Under the arm's instrument turret hangs a round can full of plugs. It needs a closure at the bottom that keeps sand out and comes off whenever an instrument is changed.

Measured upward from the can's lower rim: the can is 52 mm outside and 48 mm inside. Two 3.4 mm holes face each other in its wall at 4.5 mm. Five cable holes, 8 mm across, have their centres at 16.5 mm, and the leads curve upward from there. Nothing hangs on the closure. It works close to rocks, so keep it shallow below the rim.

Two a year.

A spigot inside the can seals better against sand than a flat cover, and it gives the side holes something to screw into. Screws from the side also leave the bottom smooth near the rock.

The spigot is 47.96 mm in diameter, a close sliding fit, and 9 mm high. It ends 3.5 mm below the cable holes. Its 40 mm bore leaves a 4 mm wall with two M3 threads, eight turns each. An M3 × 6 screw passes the can's 2 mm wall and fills that thread without entering the cable space.

Below the rim only a 1.5 mm flange shows, flush with the can at 52 mm. The floor is 2 mm thick. I turn it from 6061 bar and part it off; the threads are added in a jig.

The part in FreeCAD (millimetres):

```python
"""Can lid. z points up from the can's top face; the can's lower rim, from which the brief measures, lies at z = -60.5."""

import math
import FreeCAD as App
import Part
from FreeCAD import Vector

BREAK = 0.4  # lead-in on turned edges and bores
SLIP = 0.04  # play of a pilot, taken off the shaft
CAN = dict(d=52, high=60.5, bore=48)
CAN_LID = dict(t=1.5, floor=2, spigot=9, bore=40, m=3, turn=172)


def polar(r, angle, z=0):
    return Vector(r * math.cos(math.radians(angle)), r * math.sin(math.radians(angle)), z)


LID_FLOOR = CAN_LID["floor"] - CAN_LID["t"] - CAN["high"]

c, spigot, rim = CAN_LID, CAN["bore"] - SLIP, -CAN["high"]
bottom, top = rim - c["t"], rim + c["spigot"]

# Half section through (radius, z), with the outside corners chamfered
points = [
    (0, bottom),
    (CAN["d"] / 2 - BREAK, bottom),
    (CAN["d"] / 2, bottom + BREAK),
    (CAN["d"] / 2, rim - BREAK),
    (CAN["d"] / 2 - BREAK, rim),
    (spigot / 2, rim),
    (spigot / 2, top - BREAK),
    (spigot / 2 - BREAK, top),
    (c["bore"] / 2 + BREAK, top),
    (c["bore"] / 2, top - BREAK),
    (c["bore"] / 2, LID_FLOOR),
    (0, LID_FLOOR),
]
section = Part.Face(Part.makePolygon([Vector(r, 0, z) for r, z in points + points[:1]]))
lid = section.revolve(Vector(0, 0, 0), Vector(0, 0, 1), 360)

# Screw holes, drilled inwards through the spigot
for angle in (c["turn"], c["turn"] + 180):
    spot = polar(CAN["d"] / 2, angle, rim + c["spigot"] / 2)
    lid = lid.cut(Part.makeCylinder(c["m"] / 2, CAN["d"] / 6, spot, polar(-1, angle)))

result = lid
Part.show(result)
```
